We need the housing of a small underwater propeller motor, 120 a year. Take z from its forward end face.

The stator is 49.96 mm in diameter and 30 mm long. It is bonded in at z 40 to 70, from the forward end. Its peak torque is 1.6 N m, and its heat must reach the lake.

A cap closes each end, at z 0 and z 102. Each cap's spigot is just under 54 mm for its first 10 mm, then just under 52 mm as far as 20 mm, with a 48 x 2 mm O-ring 15.5 mm from the end face. Three radial M4 screws at 60°, 180° and 300°, 6.5 mm from each end face, hold cap and outer mounting collar together. The collars have 58.6 mm bores.

The motor runs about 0.1 m under fresh water among sand and weed. The O-rings must survive being pushed past the screw holes.

Heat and concentric bores decide this one: I turn it from 6061-T6 and hard-anodise it against sand. It is 58 mm outside, which slides into the collars, and 102 mm long. The bores' sizes hold after anodising: a 0.05 mm hard coat grows about 0.025 mm inward all round, which closes a bore by 0.05 mm, and the stator has only 0.04 mm of play. The 50, 52 and 54 mm bores must therefore be turned 0.05 mm larger than drawn.

The stator's bore is 50 mm, leaving a 4 mm wall that carries heat straight to the water. It ends in a shoulder at z 70, 1 mm high, so the stator finds its place before the adhesive sets. The bond has little to do: 1.6 N m at 25 mm radius is 64 N, over 4,700 mm² only 0.014 MPa.

Each mouth is 54 mm wide for 10 mm, past the screw holes. A 3 mm long cone then closes it to the 52 mm land on which the O-ring seals. The ring therefore passes the 4.5 mm holes without being squeezed into them, and is compressed only by the cone. A small lead-in at each end face starts the spigot.

The part in build123d (millimetres):

```python
"""Motor tube."""

from build123d import *

POD_D = 58
POD_L = 102
SPIGOT_D = 52
SPIGOT_L = 20
SPIGOT_SCREW = 6.5
MOUTH_D, MOUTH_L, MOUTH_CONE = 54, 10, 3  # the bore is wider than the O-ring as far as the screw holes, then closes on it by a cone
POD_SCREW_ANGLES = (60, 180, 300)
STATOR_D = 50
STATOR_Z = (40, 70)
CLEAR = {3: 3.4, 4: 4.5, 5: 5.5, 8: 9}


def radial(angle, r, z):
    """A place on a round piece's side, with z pointing outward."""
    return Rot(0, 0, angle) * Pos(r, 0, z) * Rot(0, 90, 0)


def boss(places, d, length, mode=Mode.ADD):
    """Cylinders that rise from the places along their z, or sink if the length is negative."""
    with Locations(*places):
        Cylinder(d / 2, abs(length), align=(Align.CENTER, Align.CENTER, Align.MIN if length > 0 else Align.MAX), mode=mode)


def bore(places, d, length):
    boss(places, d, length, Mode.SUBTRACT)


def outline(points, plane=Plane.XZ):
    with BuildSketch(plane) as s:
        with BuildLine():
            Polyline(*points, close=True)
        make_face()
    return s.sketch


def mouth(face, way):
    """The bore that takes a spigot, from its lead-in to the land that the O-ring seals on."""
    r = MOUTH_D / 2
    return [(x, face + way * z) for x, z in ((r + 0.4, 0), (r, 1), (r, MOUTH_L), (SPIGOT_D / 2, MOUTH_L + MOUTH_CONE))]


def pod_screws(r, z):
    return [radial(a, r, z) for a in POD_SCREW_ANGLES]


R_POD = POD_D / 2
R_BORE = SPIGOT_D / 2
R_STATOR = STATOR_D / 2
POD_SCREW_Z = (SPIGOT_SCREW, POD_L - SPIGOT_SCREW)
TAIL_Z = POD_L - SPIGOT_L
TUBE_FORE = [*mouth(0, 1), (R_BORE, SPIGOT_L + 1), (R_STATOR, SPIGOT_L + 2), (R_STATOR, STATOR_Z[1]), (R_STATOR - 1, STATOR_Z[1])]
TUBE_AFT = [*mouth(POD_L, -1), (R_BORE, TAIL_Z - 1), (R_STATOR - 1, TAIL_Z - 1)]
MOTOR_TUBE = [(R_POD, 0), (R_POD, POD_L), *TUBE_AFT, *reversed(TUBE_FORE)]

with BuildPart() as p:
    revolve(outline(MOTOR_TUBE), Axis.Z)
    bore([place for z in POD_SCREW_Z for place in pod_screws(R_POD, z)], CLEAR[4], -5)

result = p.part
```
